- Gives a gantry beam a straight seat for its upper linear guide and carries the cross drive's rack.
- Datum: the guide's centre line and the beam's middle.
- The beam's front wall is 6 mm steel, 3,440 mm long, and ends 20 mm above the line.
- Guide: full length, seat 32 mm wide, 60 M6 screws at 57 mm pitch that reach 12 mm past the seat.
- Rack: behind this part, 20 mm high, centred 38 mm above the line, with ten tapped M6 holes at 372 mm pitch.
- The guide's rollers pass 6 mm in front of the seat, up to 48 mm above the line.
- Rack forces: 1,069 N along, 570 N pushing this part forward, from the spring that holds the pinion in mesh.
- No mill in the shop takes this length.
- 120 a year.

The seat must be straight over 3,440 mm, and it can't be milled. So it starts as bright flat bar, 70 x 15 mm in S235, sawn to length. It is packed straight to 0.2 mm on the stress-relieved beam and stitch welded, which brings in little heat. The seat is then ground there by 0.5 mm.

The remaining 14.5 mm holds the guide screws' 12 mm of thread. The bar reaches 20 mm below the guide's line, enough for the seat's 16 mm, and 50 mm above it, 2 mm past the rack. It stands 30 mm over the wall, and the rack is screwed to its back there, 8 mm clear of the wall's edge.

The rack's screws enter from the front. Rollers pass 6 mm away, just the height of an M6 cap head, so these holes are countersunk.

The part in FreeCAD (millimetres):

```python
"""Upper guide bar."""

import FreeCAD as App
import Part
from FreeCAD import Vector

CLEAR = {3: 3.4, 4: 4.5, 5: 5.5, 6: 6.6, 8: 9, 10: 11, 12: 13.5, 16: 17.5}  # ISO 273 medium
SUNK = 2.24  # countersink across, in screw diameters
BAR_STOCK = 0.5
BEAM_L = 3440
BEAM_Y = (15 - BAR_STOCK, 420)
UPPER_BAR = (1045, 1115)
GUIDE_Z, GUIDE_SCREWS = (860, 1065), [57 * (k - 29.5) for k in range(60)]
CROSS_RACK_Z = 1103
CROSS_RACK_SCREWS = [372 * (k - 4.5) for k in range(10)]
Z = Vector(0, 0, 1)


def block(x, y, z):
    """A box between two values on each axis."""
    return Part.makeBox(x[1] - x[0], y[1] - y[0], z[1] - z[0], Vector(x[0], y[0], z[0]))


def holes(shape, d, depth, way, *points):
    return shape.cut([Part.makeCylinder(d / 2, depth, p, way) for p in points])


def sunk_holes(shape, screw, depth, way, *points):
    """Clearance holes with the countersink of ISO 10642."""
    sink = SUNK * screw / 2
    tools = []
    for p in points:
        hole = Part.makeCylinder(CLEAR[screw] / 2, depth, p, way)
        tools.append(hole.fuse(Part.makeCone(sink, 0, sink, p, way)))
    return shape.cut(tools)


def guide_bar(span, guide_z):
    """Flat bar, its guide seat on z = 0 and the guide's line on y = 0. The beam is too long for the mill, so the bar is packed straight on the relieved box, stitch welded and ground there"""
    bar = block((-BEAM_L / 2, BEAM_L / 2), (span[0] - guide_z, span[1] - guide_z), (-BEAM_Y[0], 0))
    return holes(bar, 6, BEAM_Y[0], -Z, *[Vector(x, 0, 0) for x in GUIDE_SCREWS])


bar = guide_bar(UPPER_BAR, GUIDE_Z[1])
bar = sunk_holes(bar, 6, BEAM_Y[0], -Z, *[Vector(x, CROSS_RACK_Z - GUIDE_Z[1], 0) for x in CROSS_RACK_SCREWS])

result = bar
Part.show(result)
```
